Two air bellows in line on the back of a finger need a common holder between them. It keeps their necks at a fixed height and passes their thrust to the glove.

Datum: the middle of the holder, on the floor of its channel. The bellows' axis is at z = 11 mm. The necks are to be held at x = ±8 mm. Each is 7.9 mm across over a length of 1.4 mm, with an 8.8 mm bead on the side toward the middle. The 18 mm folds begin 1.25 mm outward from each holding point; their end wall slopes from there down to the neck, which it meets 0.7 mm outward. A 6 mm tube joins the necks.

The channel is 7.8 mm wide and 1.2 mm deep. A flat lid with a 2.4 mm peg under its middle covers it from x = −6.3 to 6.3 mm.

Each neck pushes toward the middle with up to 17.5 N, and pulls outward with 8 N under vacuum. The place is sweaty. Yearly need: 120,000.

Little room is left beside the folds, so the holder must be thin and strong. I bend a U from 1.2 mm stainless strip, which also stands sweat. The legs then clear the folds' crests by 0.65 mm. The sloping end wall stands 0.3 mm off the eye's rim and 0.1 mm off the edge of its bore, where the thrust presses it on.

The two thrusts bend the web with 17.5 N × 10.4 mm = 182 N mm. Its weakest place is the 2.5 mm peg hole, where 5.0 × 1.2 mm is left: 152 MPa, below the yield of 304.

A progressive die pierces, blanks and bends it, and tumbling takes off the burrs that could cut a neck. The inner bend radius equals the strip's thickness. The web is 7.5 mm wide, to drop into the channel. The eyes have an 8 mm bore, so the bead snaps through and stays, and an 11 mm outside. Above the channel the legs widen to 11.4 mm and have a small window between them.

The part in FreeCAD (millimetres):

```python
"""Long bracket."""

import FreeCAD as App
import Part
from FreeCAD import Vector

STRIP, STRIP_R, WEB_WIDE = 1.2, 1.2, 7.5
EYE_HIGH, EYE_D, EYE_BORE = 12, 11, 8  # its middle over the cloth
EYE_LEGS = [(WEB_WIDE / 2, 3.2), (5.7, 3.2), (5.7, 4.6), (4.2, 8)]  # half outline: across, up
EYE_WINDOW = [(2.2, 3.8), (1.7, 5.6)]
SPANS = {"Root": 22, "Long": 16, "Short": 12, "Tip": 14}  # eye to eye; the tip bracket has one eye
PAD_SOLE = 1
PEG_HOLE = 2.5


def plate(points):
    """A plate of the strip's thickness with the given outline, in XY."""
    outline = [Vector(x, y, 0) for x, y in points]
    return Part.Face(Part.makePolygon(outline + outline[:1])).extrude(Vector(0, 0, STRIP))


def round_corners(shape, radius, low, high):
    """Round the plate's corners that lie between low and high in Y."""
    corners = [e for e in shape.Edges
               if e.BoundBox.ZLength > STRIP / 2 and low < e.CenterOfMass.y < high]
    return shape.makeFillet(radius, corners)


def eye_pattern(kind):
    """An eye with its legs, across and up from the web's underside, from the end of the bend on."""
    high = EYE_HIGH - PAD_SOLE
    middle = Vector(0, high, 0)
    legs = [(WEB_WIDE / 2, STRIP + STRIP_R), *EYE_LEGS, (0, high)]
    eye = plate(legs + [(-x, y) for x, y in legs[-2::-1]])
    eye = round_corners(eye, 0.6, 2.5, 5)
    # the ring's seam points down, into the legs
    ring = Part.makeCylinder(EYE_D / 2, STRIP, middle).rotated(middle, Vector(0, 0, 1), -90)
    eye = eye.fuse(ring).removeSplitter()
    eye = eye.cut(Part.makeCylinder(EYE_BORE / 2, STRIP, middle))
    if kind != "Tip":
        window = plate(EYE_WINDOW + [(-x, y) for x, y in EYE_WINDOW[::-1]])
        eye = eye.cut(round_corners(window, 0.6, 3, 6))
    return eye


kind = "Long"

span, eye = SPANS[kind], eye_pattern(kind)
flat = span / 2 - STRIP / 2 - STRIP_R

# stand the eye up: across along Y, up along Z
upright = App.Placement(Vector(-span / 2 - STRIP / 2, 0, 0), App.Rotation(Vector(1, 1, 1), 120))
eye = eye.transformed(upright.toMatrix())

section = Part.Face(Part.makePolygon([
    Vector(-flat, -WEB_WIDE / 2, 0),
    Vector(-flat, WEB_WIDE / 2, 0),
    Vector(-flat, WEB_WIDE / 2, STRIP),
    Vector(-flat, -WEB_WIDE / 2, STRIP),
    Vector(-flat, -WEB_WIDE / 2, 0),
]))
bend = section.revolve(Vector(-flat, 0, STRIP + STRIP_R), Vector(0, 1, 0), 90)
web = Part.makeBox(2 * flat, WEB_WIDE, STRIP, Vector(-flat, -WEB_WIDE / 2, 0))

pieces = [eye, bend]
if kind != "Tip":
    # both ends are alike, half a turn apart
    pieces += [p.rotated(Vector(0, 0, 0), Vector(0, 0, 1), 180) for p in pieces]
part = web.multiFuse(pieces).removeSplitter()
part = part.cut(Part.makeCylinder(PEG_HOLE / 2, STRIP))

result = part
Part.show(result)
```
